This is the floor of the transformer room in an outdoor substation on a skid. All positions are from the room's centre, x across and y along.

- The room measures 1520 × 2600 mm outside, and its wall posts stand on the floor's edges.
- Two runners support the long sides, from x = 650 to 780 on each side. Cross members support both ends, reaching at most 65 mm inward.
- Two bearers, 160 mm wide, cross at y = ±480.
- A 4.9 t transformer stands on six rubber pads, 150 mm square, at x = −400, 0 and 400 over each bearer.
- Four M16 shipping bolts go down through the outer pads into threads in the bearers.
- Rain that gets in must run out to the ground between the runners. No opening for this may exceed 12.5 mm.
- Output is 40 a year.

The supports sit where the weight is, so the floor can be one thin sheet: 3 mm S235, laser cut and welded to the skid. The pads press on it with 4900 × 9.81/(6 × 150²) = 0.36 MPa. As they lie over the bearers, the sheet passes most of this straight down.

The outline is that of the room, 1520 × 2600, which gives the sheet 110 mm of seat on each runner. Four 17.5 mm holes at x = ±400, y = ±480 let the M16 shipping bolts through.

Six drains of 10 mm stay under the 12.5 mm limit. They are at x = ±600, 50 mm inside the runners' faces, because further out the water would land on the runners. Along the room they are at y = 0 and ±1150, clear of bearers and cross members.

The part in FreeCAD (millimetres):

```python
"""Room floor."""

import FreeCAD as App
import Part
from FreeCAD import Vector

WIDTH = 1520
ROOM = 2600  # the transformer's share of the length
SHEET = 3
DRAIN_D, DRAIN_X, DRAIN_PITCH = 10, 600, 1150  # in the floor, between the runners
MOUNT_X = 400
FOOT_Y = 480
CLEAR = {5: 5.5, 6: 6.6, 8: 9, 10: 11, 12: 13.5, 16: 17.5, 20: 22}  # clearance holes
BOTH = (-1, 1)


def corners(width, height, centre=(0, 0)):
    return [(centre[0] + i * width / 2, centre[1] + j * height / 2) for i in BOTH for j in BOTH]


def pierce(shape, d, *points):
    """Holes right through, along z."""
    return shape.cut([Part.makeCylinder(d / 2, SHEET + 2, Vector(x, y, -1)) for x, y in points])


floor = Part.makeBox(WIDTH, ROOM, SHEET, Vector(-WIDTH / 2, -ROOM / 2, 0))
floor = pierce(floor, CLEAR[16], *corners(2 * MOUNT_X, 2 * FOOT_Y))
floor = pierce(floor, DRAIN_D, *((side * DRAIN_X, k * DRAIN_PITCH) for side in BOTH for k in (-1, 0, 1)))

result = floor
Part.show(result)
```
